On the inner face of a trolley's upright sits a flat steel latch that keeps a folded table half from opening. Please design its pivot.

All distances are from that inner face. The upright is 2.5 mm thick and has a 5.3 mm hole; there is room for a nut on its far side. The latch lies against the inner face, is 3 mm thick, has an 8.3 mm hole, and turns through 28°. The edge of the table board passes 9 mm away, so the pivot must end short of that.

If somebody pulls at the top of the latched half with 100 N, one pivot can see 370 N sideways, 1.7 mm off the face. The buyer fits it at home with spanners, and may over-tighten it. Indoor air only. We need 80,000 a year, four on each table.

A home assembler who pulls a plain screw tight would jam the latch. So this is a shoulder screw: the 8 mm shoulder is 3.5 mm long and seats on the upright, the lock nut pulls against it, and the 3 mm latch always keeps 0.5 mm of play.

The hexagon head is 3 mm high, so the screw ends 6.5 mm from the face and the board passes 2.5 mm beyond it. At 13 mm across flats it covers the latch's 8.3 mm hole and takes a common spanner.

An M5 stud, 9 mm long, passes through the 2.5 mm sheet and fills a 6.2 mm lock nut. Bending at the thread's core is 370 x 1.7 = 630 N mm, about 100 MPa, which is small for class 8.8.

At this volume it is cold headed from 23MnB4 wire, with a rolled thread and zinc plating.

CAD program (CadQuery, mm):

```python
"""Lock screw."""

import math

import cadquery as cq

SMALL_PIN, BIG_PIN = 6.5, 8  # the pivots' shoulders, as in ISO 7379
SHOULDER_BOLTS = {  # the shoulder's diameter and length, thread, across flats, height of the head
    "Beam bolt": (BIG_PIN, 59, 6, 13, 4), "Leg bolt": (SMALL_PIN, 38, 5, 10, 3.5), "Link bolt": (SMALL_PIN, 32, 5, 10, 3.5),
    "Brace bolt": (SMALL_PIN, 21.5, 5, 10, 3.5), "Lock screw": (BIG_PIN, 3.5, 5, 13, 3)}
STUDS = {5: (0.8, 9), 6: (1, 11)}  # pitch and length


def shoulder_bolt(shank, length, thread, flats, head):
    """Origin: under the head."""
    pitch, stud = STUDS[thread]
    return (
        cq.Workplane("XY")
        .polygon(6, flats / math.cos(math.pi / 6))
        .extrude(head)
        .faces("<Z").workplane()
        .circle(shank / 2)
        .extrude(length)
        .faces("<Z").workplane()
        .circle((thread - 0.65 * pitch) / 2)
        .extrude(pitch)
        .faces("<Z").workplane()
        .circle(thread / 2)
        .extrude(stud - pitch)
    )


result = shoulder_bolt(*SHOULDER_BOLTS["Lock screw"])
```
